This rail joins two uprights on the right side of a sweeping robot and bears one edge of its equipment floor. One per machine, 300 a year.

Measure from the front face of the rear upright.
- The front upright's near face is at 585. Both uprights are 25 mm square steel tube, and the joints are welded.
- The floor, 3 mm sheet, lies on top. Its M5 screws come down on the centreline at 27.5, 327.5 and 572.5, and nobody can reach a nut from below.
- A lug on the inner face at 553 takes a lift actuator, which can pull down with 1,200 N if the broom jams.
- A second lug at 427.5 takes a spring that pulls down with 100 N.
- The floor's own share is about 150 N, spread along the rail.

Road dust and damp reach it from below.

The jammed actuator looks alarming but pulls only 32 mm from the front upright. Taking the ends as merely resting, it bends the rail by 1,200 × 553 × 32 / 585 = 36 N m. With spring and floor added, the peak moves back to the spring's lug at 427.5: 28.1 from the actuator, 11.5 from the spring and 8.6 from the floor make 48 N m. Square tube of 25 × 3 has a section modulus near 1,560 mm³, so the stress is 31 MPa in S235. The same tube as the uprights also gives flush welds.

It is sawn to 585 mm. As no nut can be held from below, the top wall has three 7 mm holes for M5 rivet nuts, and its 3 mm is the nuts' grip. The bottom wall stays whole, which keeps dust out of the tube. The lugs are welded straight onto the flat inner side.

CAD program (build123d, mm):

```python
"""Right middle rail. X runs forward; x = 0 lies 127.5 ahead of the rear upright's front face, and y = z = 0 on the tube's axis."""

from build123d import *

RIGHT, LEFT = SIDES = (-1, 1)
RIVET_NUT_HOLE = {5: 7, 6: 9}
FAR = 1500  # reach of a cut that goes through everything
TUBE, TUBE_WALL = 25, 3
POST_X = (-140, 575)
POSTS = {RIGHT: (POST_X[0], 470), LEFT: POST_X}  # the right front post stands behind the battery, which slides out on that side
FLOOR_SCREWS = (-100, 200, 445)


def level(z=0):
    """A plane seen from above: x, y."""
    return Plane.XY.offset(z)


def across(x=0):
    """A plane seen from ahead: y, z."""
    return Plane.YZ.offset(x)


def boss(plane, d, high, points=((0, 0),), mode=Mode.ADD, draft=0):
    """Feature: round bosses that rise from a plane."""
    with BuildSketch(plane) as circles:
        with Locations(*points):
            Circle(d / 2)
    extrude(circles.sketch, amount=high, dir=plane.z_dir, taper=draft, mode=mode)


def holes(plane, d, points=((0, 0),), deep=None):
    """Feature: holes sunk into a plane, or right through."""
    boss(plane if deep else plane.offset(FAR), d, -(deep or 2 * FAR), points, Mode.SUBTRACT)


def square_tube(plane, size, wall, long):
    """Feature: a length of EN 10305-5 square tube."""
    with BuildSketch(plane) as section:
        RectangleRounded(size, size, 1.5 * wall)
        RectangleRounded(size - 2 * wall, size - 2 * wall, wall / 2, mode=Mode.SUBTRACT)
    extrude(section.sketch, amount=long, dir=plane.z_dir)


side = RIGHT

with BuildPart() as rail:
    square_tube(across(POST_X[0] + TUBE / 2), TUBE, TUBE_WALL, POSTS[side][1] - POST_X[0] - TUBE)
    holes(level(TUBE / 2), RIVET_NUT_HOLE[5], [(x, 0) for x in FLOOR_SCREWS], TUBE_WALL)

result = rail.part
```
